Needed: 100,000 a year of the body that joins a small drone's base to its hub and houses the camera. Datum: centre of the foot, x forward, z up.
- Base, below z = 0: a 1.4 mm roof with a 13.2 mm hole and a key slot to one side; two 1.4 mm screws at radius 8.6, bearings 135 and 315.
- Hub frame at z = 59.1: a 22 mm spigot 0.9 mm deep, four 1.4 mm screws at radius 14.8 (0, 90, 180, 270 degrees), a 1.8 mm hole at radius 12.1, 45 degrees.
- Camera 8 x 8 x 4.2, front face at x = 9.7, z = 40; lens 6 mm across, 3.2 long.
- Video board 19.4 wide, 30 tall, 0.8 thick, upright at x = 0 from z = 28.9; gives off 0.7 W.
- Leads with 6 x 2.9 mm plugs pass through the foot.
- Folded propeller hubs come within 15 mm of the centreline near z = 13.
- Load: 1.0 N·m bending.

The video board sets the width: 19.4 mm has to slide in from the top, so the tube is 24 mm there with 0.9 mm walls. It tapers to 21 mm at the foot, which lets one long core draw out upward and keeps more than 4 mm from the folded propeller hubs.

The material is ABS, moulded with two slides. The front one forms the lens window and a short hood round it; the rear one forms six louvres, 5 x 1.5 mm, behind the video board to let its heat out. Inside, two grooves 1 mm wide hold the board's edges, and two cradle ribs keep the camera level.

At the top, four ears 1.6 mm thick carry the frame's screws, and a dowel allows one direction only. At the foot, a keyed 13 mm spigot does the same for the base. Its 11.2 mm bore passes the leads with their plugs on.

The model, in FreeCAD:

```python
"""Column."""

import math

import FreeCAD as App
import Part
from FreeCAD import Vector

HINGE_Z = 83
WALL = 0.9
DRAFT = 1
RIB_DRAFT = 0.6
PLAY = 0.1
LONG_SCREW = 5
PILOT_D, CLEAR_D, BOSS_D, TIP_ROOM = 1.1, 1.6, 3.2, 0.5
HUB_FLOOR = -2.9
FRAME_T = 1
LEAD_IN = 0.3
COLUMN_Z, COLUMN_FOOT_R, COLUMN_TOP_R = 20, 10.5, 12
SPIGOT_D, SPIGOT_L, KEY_W, KEY_TO = 13, 1.2, 1.6, 7.7  # the leads pass through its bore with their plugs on
FOOT_SCREW_R, FOOT_SCREW_BEARINGS = 8.6, (135, 315)
EAR_SCREW_R, EAR_W, EAR_T, FLANGE_R = 14.8, 4.6, 1.6, 13
DOWEL_D, DOWEL_R, DOWEL_BEARING = 1.6, 12.1, 45  # turns the column to the front of the frame
LOUVRE_L, LOUVRE_W, LOUVRE_YS, LOUVRE_ZS = 5, 1.5, (-2.5, 2.5), (30, 38, 46)
CAMERA_Z = 40
CAMERA_W = 8
CRADLE_X = 8.6
LENS_D = 6
HOOD_D = 8.6
HOOD_X = 13
VIDEO_W = 19.4
VIDEO_L = 30
VIDEO_Z = 28.9
GROOVE_Y, GROOVE_W, GROOVE_L = 8.6, 1, 14
ROOF_TOP_T = 1.4

ORIGIN = Vector(0, 0, 0)
UP = Vector(0, 0, 1)


def polar(radius, angle):
    return radius * math.cos(math.radians(angle)), radius * math.sin(math.radians(angle))


def tan(angle):
    return math.tan(math.radians(angle))


FRAME_Z = HINGE_Z + HUB_FLOOR - FRAME_T
COLUMN_H = FRAME_Z - COLUMN_Z


def peg(d, z0, z1, at=(0, 0), draft=RIB_DRAFT):
    """A round boss or core pin of diameter d at z0, which narrows toward z1."""
    height = abs(z1 - z0)
    base, axis = Vector(at[0], at[1], z0), Vector(0, 0, z1 - z0)
    if draft:
        return Part.makeCone(d / 2, d / 2 - height * tan(draft), height, base, axis)
    return Part.makeCylinder(d / 2, height, base, axis)


def rib(length, width, z0, z1, at=(0, 0), draft=RIB_DRAFT):
    """A block of that length and width at z0, which narrows toward z1."""
    less = 2 * abs(z1 - z0) * tan(draft)
    ends = []
    for z, k in ((z0, 0), (z1, less)):
        x, y = (length - k) / 2, (width - k) / 2
        corners = [(-x, -y), (x, -y), (x, y), (-x, y), (-x, -y)]
        ends.append(Part.makePolygon([Vector(at[0] + px, at[1] + py, z) for px, py in corners]))
    return Part.makeLoft(ends, True, True)


def pilot(z0, depth, at=(0, 0)):
    """The hole for a tapping screw that enters at z0 and goes up, with its lead-in."""
    lead = (CLEAR_D - PILOT_D) / 2
    return peg(PILOT_D, z0, z0 + depth, at).fuse(Part.makeCone(CLEAR_D / 2, PILOT_D / 2, lead, Vector(at[0], at[1], z0)))


def around(shape, angles=(0, 90, 180, 270)):
    return [shape.rotated(ORIGIN, UP, angle) for angle in angles]


def both_sides(shape):
    return [shape, shape.mirror(ORIGIN, Vector(0, 1, 0))]


def column_body(inset=0.0):
    return Part.makeCone(COLUMN_FOOT_R - inset, COLUMN_TOP_R - inset, COLUMN_H).rotated(ORIGIN, UP, 225)


def forward(d, x0, x1, z=0.0, draft=0.0):
    return peg(d, x0, x1, draft=draft).rotated(ORIGIN, Vector(0, 1, 0), 90).translated(Vector(0, 0, z))


def flange():
    """The round flange with its four ears, drafted toward the top."""
    z0, z1 = COLUMN_H - EAR_T, COLUMN_H
    less = EAR_T * tan(DRAFT)
    w = EAR_W / 2
    x = math.sqrt(FLANGE_R**2 - w**2)  # where an ear leaves the round
    a = math.degrees(math.asin(w / FLANGE_R))

    def slope(foot, top):
        return Part.makeLine(Vector(foot[0], foot[1], z0), Vector(top[0], top[1], z1))

    def ear_side(s):
        return Part.Face(Part.makePolygon([
            Vector(x, s * w, z0),
            Vector(EAR_SCREW_R, s * w, z0),
            Vector(EAR_SCREW_R, s * (w - less), z1),
            Vector(x, s * (w - less), z1),
            Vector(x, s * w, z0),
        ]))

    # One ear, its two inner corners and the round up to the next ear
    quarter = [
        ear_side(-1),
        slope((EAR_SCREW_R, -w), (EAR_SCREW_R, -w + less)).revolve(Vector(EAR_SCREW_R, 0, z0), UP, 180),
        ear_side(1),
        slope((x, w), (x, w - less)).revolve(Vector(x, w, z0), Vector(0, 0, -1), 90 - a),
        slope((x, -w), (x, -w + less)).revolve(Vector(x, -w, z0), UP, 90 - a),
        slope(polar(FLANGE_R, a), polar(FLANGE_R - less, a)).revolve(Vector(0, 0, z0), UP, 90 - 2 * a),
    ]
    faces = [turned for face in quarter for turned in around(face)]
    caps = []
    for z in (z0, z1):
        rim = [
            e for face in faces for e in face.Edges
            if len(e.Vertexes) == 2 and all(abs(v.Z - z) < 1e-6 for v in e.Vertexes)
        ]
        caps.append(Part.Face(Part.Wire(Part.sortEdges(rim)[0])))
    skin = Part.makeCompound(faces + caps)
    skin.sewShape()
    return Part.Solid(skin.Shells[0])


def spigot():
    key = Part.makeBox(KEY_W, KEY_TO, SPIGOT_L, Vector(-KEY_W / 2, 0, -SPIGOT_L))
    return peg(SPIGOT_D, -SPIGOT_L, 0, draft=0).fuse(key).removeSplitter()


def louvres():
    """The slots in the column's back, by which the video module's heat leaves."""
    x = -FLANGE_R - WALL
    r, s = LOUVRE_W / 2, (LOUVRE_L - LOUVRE_W) / 2
    slots = []
    for y in LOUVRE_YS:
        for z in LOUVRE_ZS:
            a, b = Vector(x, y + r, z + s), Vector(x, y - r, z + s)
            c, d = Vector(x, y - r, z - s), Vector(x, y + r, z - s)
            outline = Part.Wire([
                Part.Arc(a, Vector(x, y, z + s + r), b).toShape(),
                Part.LineSegment(b, c).toShape(),
                Part.Arc(c, Vector(x, y, z - s - r), d).toShape(),
                Part.LineSegment(d, a).toShape(),
            ])
            slots.append(Part.Face(outline).extrude(Vector(FLANGE_R / 3, 0, 0)))
    return slots


def make_column():
    """Holds the camera and the video module, and leads the wires down to the base."""
    groove_top, deep = VIDEO_Z + GROOVE_L, 5
    column = column_body().fuse([
        forward(HOOD_D, COLUMN_FOOT_R - 1, HOOD_X, CAMERA_Z, 6),
        flange(),
        peg(DOWEL_D, COLUMN_H, COLUMN_H + FRAME_T, polar(DOWEL_R, DOWEL_BEARING), 5),
    ]).removeSplitter()

    # The room inside, less the guides for the video module, the cradle that keeps the camera level and the bosses for the base
    guides = both_sides(rib(
        GROOVE_W + 2 * WALL + 2 * (groove_top + GROOVE_L) * tan(RIB_DRAFT), deep, 0, groove_top,
        (0, GROOVE_Y - VIDEO_Z * tan(RIB_DRAFT) + deep / 2),
    ))
    grooves = rib(
        GROOVE_W + 2 * VIDEO_L * tan(RIB_DRAFT),
        VIDEO_W + 2 * PLAY + 2 * VIDEO_L * tan(RIB_DRAFT),
        COLUMN_H, VIDEO_Z,
    )
    lean = CAMERA_Z * tan(RIB_DRAFT)
    cradle = both_sides(rib(
        deep, WALL + 2 * lean, 0, CAMERA_Z + CAMERA_W / 4,
        (CRADLE_X - lean + deep / 2, (CAMERA_W + WALL) / 2 + PLAY),
    ))
    bosses = around(peg(BOSS_D, 0, LONG_SCREW, (FOOT_SCREW_R, 0)), FOOT_SCREW_BEARINGS)
    floor = Part.makeBox(2 * COLUMN_TOP_R, 2 * COLUMN_TOP_R, WALL, Vector(-COLUMN_TOP_R, -COLUMN_TOP_R, 0))
    room = column_body(WALL).cut(floor)
    room = room.cut([guide.cut(grooves) for guide in guides] + cradle + bosses)
    column = column.cut(room)

    column = column.fuse(spigot()).removeSplitter()
    column = column.cut(peg(SPIGOT_D - 2 * WALL, -SPIGOT_L, WALL, draft=0))
    column = column.cut(peg(SPIGOT_D - 2 * WALL + 4 * LEAD_IN, WALL, 0, draft=45))
    column = column.cut(forward(LENS_D + 2 * PLAY, 0, HOOD_X, CAMERA_Z))
    column = column.cut(louvres())
    column = column.cut(around(pilot(0, LONG_SCREW - ROOF_TOP_T + TIP_ROOM, (FOOT_SCREW_R, 0)), FOOT_SCREW_BEARINGS))
    column = column.cut(around(peg(CLEAR_D, COLUMN_H - EAR_T, COLUMN_H, (EAR_SCREW_R, 0), 0)))
    return column


result = make_column()
Part.show(result)
```
